The side hatch of a patrol vehicle has two screws near its top. Its lower edge must be held with no visible fastener, and the hatch must lift off by hand. Side view: x forward, z up from the floor; depths are from the body's outer skin.

- Hatch: ABS 4 thick. Its lower edge is at z = 537 near x = −40. From 8 above the edge its surface sinks gently, by up to a few millimetres.
- Ledge behind it: runs along the whole lower edge, up to z = 547, and its back is at a depth of 12.
- The hatch can be lifted 18 while it is tilted out.
- Room: x from −120 to 40, from z = 533 up to z = 620 and 26 deep. A rib of the side panel stands behind it and below it.
- Someone pulls the lower edge outwards with 250 N.
- 60 needed a year.

Gravity can do the locking. A lip hangs behind the ledge, so the hatch is dropped in, swung shut and screwed at the top.

The hook is 120 wide and 56 high. Its upper 39 is a solid block bonded to the hatch. Below that, a lip 7 thick hangs 17 down, with 0.4 of play behind the ledge. It overlaps the ledge by 10 and keeps 7 free above it, so the hatch never rests on the hook. A lift of 18 clears it.

The pull acts about 12 below the block: 250 × 12 / (120 × 7² / 6) = 3 MPa. The width also spreads the load on the adhesive.

The bonding face must follow the hatch's sunken surface, so the hook is powder-printed in PA12. It stays hidden and unpainted.

CAD program (CadQuery, mm):

```python
"""Right hatch hook."""

import math
import cadquery as cq

AXLE_X = 675
AXLE_Z = 230
TYRE_D = 460
WALL = 4
BOND = 0.18
ROOF_Z = 1100
CABIN = [
    (20, -860, 860, 452, 12, 9), (110, -885, 900, 476, 12, 9), (178, -900, 936, 498, 12, 9), (196, -902, 942, 498, 12, 9),
    (212, -903, 943, 474, 12, 9), (250, -904, 940, 478, 12, 9), (340, -890, 916, 494, 11, 10), (440, -868, 864, 502, 10, 11),
    (540, -832, 806, 496, 10, 8.5), (650, -762, 744, 482, 11, 6.3), (715, -706, 712, 471, 12, 5.6), (742, -678, 698, 466, 12, 5.4),
    (768, -720, 682, 462, 13, 5.3), (784, -720, 673, 460, 13, 5.2), (860, -716, 630, 449, 13, 4.7), (900, -708, 616, 441, 13, 4.4),
    (950, -658, 613, 429, 12, 4), (990, -610, 610, 413, 10.5, 3.6), (1010, -586, 606, 401, 9, 3.4), (1032, -556, 570, 383, 8, 3.4), (1062, -508, 514, 350, 7, 3.5),
    (1090, -446, 440, 302, 6, 3.7), (ROOF_Z, -318, 340, 264, 4.4, 4.4)]
CABIN_ROUND = (3.8, 2.3)  # how flat tail and nose are across
FRONT_WING = [(-90, 285, 200), (-25, 298, 200), (0, 308, 195), (25, 303, 190), (50, 311, 180), (75, 349, 180), (100, 374, 190), (125, 360, 200), (150, 320, 200), (180, 288, 200), (215, 275, 200), (270, 270, 200)]
REAR_WING = [(-90, 250, 200), (-25, 262, 200), (0, 274, 200), (25, 288, 180), (50, 334, 160), (72, 350, 160), (100, 368, 170), (125, 354, 190), (150, 316, 200), (180, 286, 200), (215, 275, 200), (270, 270, 200)]
WING_ROOT, WING_CREST_Y, WING_Y, WING_FULL, WING_BLEND = 190, 430, 568, 2.1, 80
LIP_Y, LIP_BLEND, LIP_DRAFT = 554, 12, 5
HATCH = [(-584, 765), (-544, 818), (-491, 871), (-433, 904), (-361, 920), (-260, 922), (-121, 910), (31, 887), (182, 856), (300, 821), (352, 798), (372, 758), (361, 688), (335, 602), (304, 561), (250, 545), (122, 540), (-39, 537), (-195, 544), (-298, 571), (-392, 622), (-485, 689), (-584, 765)]
DISH, DISH_RIM, DISH_BEVEL, DISH_RUN = 9, 8, 24, (-260, 300)  # the hatch's sunk field: depth at the front, land and bevel round it, and the x between which it deepens
LEDGE_DEPTH = 12
HOOK_AT = (-40, 565)
HOOK = (120, 56, 7)
HOOK_BITE = 17
HOOK_PLAY = 0.4


def faired(rows):
    """A fair curve guided by the rows, as a function of their first column."""
    for _ in range(6):
        rows = [rows[0], *(tuple(u + (v - u) * t for u, v in zip(a, b)) for a, b in zip(rows, rows[1:]) for t in (0.25, 0.75)), rows[-1]]
    keys = [r[0] for r in rows]

    def at(key):
        k, last = 1, len(keys) - 1
        while k < last:
            middle = (k + last) // 2
            k, last = (k, middle) if key < keys[middle] else (middle + 1, last)
        t = (key - keys[k - 1]) / (keys[k] - keys[k - 1])
        return [u + (v - u) * t for u, v in zip(rows[k - 1][1:], rows[k][1:])]
    return at


cabin_lines, front_crest, rear_crest = map(faired, (CABIN, FRONT_WING, REAR_WING))


def blend(a, b, radius):
    """The nearer of two surfaces, with a fillet between them."""
    return min(a, b) - max(radius - abs(a - b), 0) ** 3 / (6 * radius ** 2)


def off_waterline(x, y, line, across):
    tail, nose, half, *square = line
    reach, p, q = (nose, square[1], across[1]) if x > 0 else (tail, square[0], across[0])
    u, v = max(x / reach, 1e-6), max(abs(y) / half, 1e-6)
    level = u ** p + v ** q
    return level * math.log(level) / math.hypot(p * u ** (p - 1) / reach, q * v ** (q - 1) / half)


def eased(value, start, end):
    """Rises smoothly from 0 at the start to 1 at the end."""
    t = min(max((value - start) / (end - start), 0), 1)
    return t * t * (3 - 2 * t)


def cabin(x, y, z):
    return max(off_waterline(x, y, cabin_lines(min(z, ROOF_Z)), CABIN_ROUND), z - ROOF_Z)


def body(x, y, z):
    """How far a point lies outside the body: the cabin, blended into the four wings, with a flat lip at the arches."""
    along, up, out = abs(x) - AXLE_X, z - AXLE_Z, abs(y) - WING_CREST_Y
    crest, inboard = (front_crest if x > 0 else rear_crest)((math.degrees(math.atan2(up, along)) + 90) % 360 - 90)
    u = max(math.hypot(along, up) - WING_ROOT, 0) / (crest - WING_ROOT)
    v = out / (WING_Y - WING_CREST_Y) if out > 0 else -out / inboard
    wing = ((u ** WING_FULL + v ** WING_FULL) ** (1 / WING_FULL) - 1) * (crest - WING_ROOT)
    lip = LIP_Y - min(math.hypot(along, up) - TYRE_D / 2, 200) * math.tan(math.radians(LIP_DRAFT))
    return -blend(-blend(cabin(x, y, z), wing, WING_BLEND), lip - abs(y), LIP_BLEND)


def steps(first, last, count):
    return [first + (last - first) * k / count for k in range(count + 1)]


def hatch_edge():
    edge = cq.Edge.makeSpline([cq.Vector(u, v, 0) for u, v in HATCH])
    return [(*edge.positionAt(t).toTuple()[:2], *edge.tangentAt(t).toTuple()[:2]) for t in steps(0, 1, 600)]


HATCH_EDGE = hatch_edge()


def dish(x, z):
    u, v, du, dv = min(HATCH_EDGE, key=lambda p: math.hypot(x - p[0], z - p[1]))
    return DISH * eased((x - u) * dv - (z - v) * du, DISH_RIM, DISH_RIM + DISH_BEVEL) * eased(x, *DISH_RUN)


def hatch_skin(x, y, z):
    """The body, sunk behind a bevel inside the hatch's edge."""
    return body(x, y, z) + dish(x, z)


def meet(form, start, way, reach=1200):
    """Where a line from inside the form comes out of it."""
    (x, y, z), (a, b, c) = start.toTuple(), way.normalized().toTuple()
    near, far = 0, reach
    for _ in range(22):
        t = (near + far) / 2
        near, far = (t, far) if form(x + a * t, y + b * t, z + c * t) <= 0 else (near, t)
    return cq.Vector(x + a * t, y + b * t, z + c * t)


def normal(form, p):
    x, y, z = p.toTuple()
    e = 0.05
    return cq.Vector(form(x + e, y, z) - form(x - e, y, z), form(x, y + e, z) - form(x, y - e, z), form(x, y, z + e) - form(x, y, z - e)).normalized()


def flattened(section, across):
    """The section with its wall kept in the plane square to 'across'."""
    flat = []
    for p, n in section:
        m = n - across * n.dot(across)
        flat.append((p, m * (1 / m.dot(n))))
    return flat


def stations(form, plane, along, up):
    """Parallel sections of a form, seen square to a plane that lies inside it."""
    sections = []
    for u in along:
        points = [meet(form, plane.toWorldCoords((u, v)), plane.zDir) for v in up]
        sections.append([(p, normal(form, p)) for p in points])
    return [flattened(sections[0], plane.xDir), *sections[1:-1], flattened(sections[-1], plane.xDir)]


def curve(section, depth):
    """The section's curve at a depth under the skin."""
    points = [p - n * depth for p, n in section]
    return cq.Edge.makeSpline(points, parameters=[float(k) for k in range(len(points))])


def layer(sections, outer, inner):
    """The wall between two depths under the skin."""
    wires = []
    for section in sections:
        a, b = curve(section, outer), curve(section, inner)
        wires.append(cq.Wire.assembleEdges([
            a, cq.Edge.makeLine(a.endPoint(), b.endPoint()),
            b, cq.Edge.makeLine(b.startPoint(), a.startPoint())]))
    return cq.Workplane(obj=cq.Solid.makeLoft(wires))


def seat(form, start, way, along=(1, 0, 0)):
    """The plane that touches the skin where a line comes out of it."""
    p = meet(form, cq.Vector(start), cq.Vector(way))
    n = normal(form, p)
    along = cq.Vector(along)
    return cq.Plane(p, xDir=along - n * n.dot(along), normal=n)


def patch(form, plane, length, width, under=25, fine=1):
    """Sections of the skin round a seat."""
    inside = cq.Plane(plane.origin - plane.zDir * under, xDir=plane.xDir, normal=plane.zDir)
    return stations(form, inside, steps(-length / 2, length / 2, fine * max(6, round(length / 14))), steps(-width / 2, width / 2, fine * max(6, round(width / 12))))


def crosswise(length, height, radius, at):
    """A rounded side-view rectangle carried through the right side of the body."""
    return (
        cq.Workplane()
        .box(length, 500, height)
        .edges("|Y").fillet(radius)
        .translate((at[0], -450, at[1]))
    )


GLAZED = WALL + BOND  # depth of what is bonded behind a panel


def hatch_hook():
    """Bonded behind the hatch's lower edge; it drops behind the ledge before the hatch is swung shut."""
    (x, z), (length, height, t) = HOOK_AT, HOOK
    lines = patch(hatch_skin, seat(body, (x, 0, z), (0, -1, 0)), length + 30, height + 30, fine=3)
    ledge = layer(lines, 0, LEDGE_DEPTH + HOOK_PLAY).intersect(
        crosswise(length + 20, height, 2, (x, z - height + HOOK_BITE)))
    return (
        layer(lines, GLAZED, LEDGE_DEPTH + HOOK_PLAY + t)
        .intersect(crosswise(length, height, 6, HOOK_AT))
        .cut(ledge)
    )


result = hatch_hook()
```
